A 9.7 inch touch screen of about 1 kg stands at the front of a delivery robot, and this part is the column's main shell. Measure x forward from the drive axle and z from the ground. The deck is at z = 260, where the column may cover x = 290 to 357 and 130 mm of width; above z = 600 it may reach back to x = 275. The screen's mounting plane leans back 30 degrees through x = 329, z = 726. A foot plate, a flat steel back and the screen's mounting plate will be welded into the shell, and a removable cover closes the head behind the screen. Three leads climb inside and come out in front below the screen; the largest plug needs a 28 mm grommet hole. People may shove the screen with 200 N at z = 738. Yearly need: 300.

A folded channel, open to the rear, gives a stiff column that can be welded and wired from behind. I cut it from 1.5 mm DC01 and fold it four times, to 120 wide and 56 deep at the deck, with bevelled front corners.

The shove gives 200 × 478 mm = 96 N·m at the deck. With the back welded in, the section modulus is about 9,500 mm³, so the stress is only 10 MPa; the thin sheet is ample.

The front and sides are cut to the screen's 30 degree plane, so the mounting plate sits inside the shell, flush with the edges, for its weld. The cut runs level for a few millimetres across each bend. From z = 635 to 675 the sides widen rearward by 12 mm, which makes room in the head for plugs and hands. The 28 mm hole is at z = 655, with 16 mm of metal left above it.

CAD program (CadQuery, mm):

```python
"""Mast."""

import math
import cadquery as cq

WIDE_GROMMET = (24, 28, 32)
LENGTH = 730
HEIGHT = 260
BUMPER_OUT = 15  # the robot's bumper stands so far beyond its body
END = (LENGTH - BUMPER_OUT) / 2
SKIN = 1.5  # sheet thickness; also the inside bend radius
EDGE_BREAK = 0.3  # brushed onto the cut edges of the large sheets that a hand meets
MAST_X0, MAST_X1, MAST_Y, MAST_BEVEL = 297, 353, 60, (12, 16)
NECK_Z, HEAD_X, HEAD_Z0, HEAD_Z1 = 635, 285, 675, 775
GROMMET_Z = 655
SCREEN_AT = (350, 0, 738)
SCREEN_TILT = 30
SCREEN_T = 14
SCREEN_BACK = (190, 130, 10)
LEFT = (0, 1, 0)
SIDES = (1, -1)  # left, right


def both_sides(points):
    """An outline from its left half."""
    return [*points, *((x, -y) for x, y in reversed(points))]


SCREEN_FACE = cq.Plane(SCREEN_AT, xDir=LEFT, normal=(math.cos(math.radians(SCREEN_TILT)), 0, math.sin(math.radians(SCREEN_TILT))))
VESA_FACE = cq.Workplane(SCREEN_FACE).workplane(offset=-SCREEN_T - SCREEN_BACK[2]).plane
SHOULDER_X = MAST_X1 - MAST_BEVEL[0]  # where the mast's sides turn into its bevels


def head_z(x):
    """Height of the mast's slanted top at x."""
    return VESA_FACE.origin.z - (x - VESA_FACE.origin.x) / math.tan(math.radians(SCREEN_TILT))


def mast_section(x0, out=0.0):
    """Corners of the mast from its right rear edge round the front, grown by out."""
    turn = math.atan2(MAST_BEVEL[0], MAST_BEVEL[1])
    return both_sides([(x0 - out, -MAST_Y - out), (SHOULDER_X + out * math.tan((math.pi / 2 - turn) / 2), -MAST_Y - out), (MAST_X1 + out, MAST_BEVEL[1] - MAST_Y - out * math.tan(turn / 2))])


def mast_prism(points, radius):
    """An upright block with its front corners rounded."""
    block = cq.Workplane("XY", origin=(0, 0, HEIGHT)).polyline(points).close().extrude(HEAD_Z1 - HEIGHT)
    return block.edges("|Z and (not <X)").fillet(radius)


flat, ease = SHOULDER_X - 2, 2  # the slanted cut pauses across each bend
top_x = VESA_FACE.origin.x - (HEAD_Z1 - VESA_FACE.origin.z) * math.tan(math.radians(SCREEN_TILT))
side = [(MAST_X0, HEIGHT), (END, HEIGHT), (END, head_z(SHOULDER_X + ease)), (flat, head_z(SHOULDER_X + ease)), (flat, head_z(flat)), (top_x, HEAD_Z1), (HEAD_X, HEAD_Z1), (HEAD_X, HEAD_Z0), (MAST_X0, NECK_Z)]

# bent sheet, open at the rear
mast = mast_prism(mast_section(HEAD_X), 2 * SKIN).cut(mast_prism(mast_section(HEAD_X - 10, -SKIN), SKIN))
mast = mast.intersect(cq.Workplane("XZ").polyline(side).close().extrude(2 * MAST_Y, both=True))

# slanted top of the bevels
across = math.hypot(*MAST_BEVEL)
cut = [(2 * ease, head_z(SHOULDER_X + ease)), (across - ease, head_z(MAST_X1)), (across + 20, head_z(MAST_X1)), (across + 20, HEAD_Z1), (2 * ease, HEAD_Z1)]
for s in SIDES:
    face = cq.Plane(
        origin=(SHOULDER_X, s * MAST_Y, 0),
        xDir=(MAST_BEVEL[0], -s * MAST_BEVEL[1], 0),
        normal=(-s * MAST_BEVEL[1], -MAST_BEVEL[0], 0),
    )
    mast = mast.cut(cq.Workplane(face).polyline(cut).close().extrude(10, both=True))

# top of the front
mast = mast.cut(
    cq.Workplane("XY", origin=(MAST_X1, 0, head_z(MAST_X1)))
    .box(10, 2 * (MAST_Y - MAST_BEVEL[1]), 40, centered=(True, True, False))
)

# break the cut edges: the corners across the sheet are SKIN long, and only the bend lines are longer than the rear edges
mast = (
    mast.edges()
    .filter(lambda e: abs(e.Length() - SKIN) > 0.01 and e.Length() < NECK_Z - HEIGHT + 1)
    .chamfer(EDGE_BREAK)
)

# grommet hole, left sharp
mast = mast.cut(
    cq.Workplane("YZ", origin=(MAST_X1, 0, GROMMET_Z))
    .circle(WIDE_GROMMET[1] / 2)
    .extrude(2 * SKIN, both=True)
)

result = mast
```
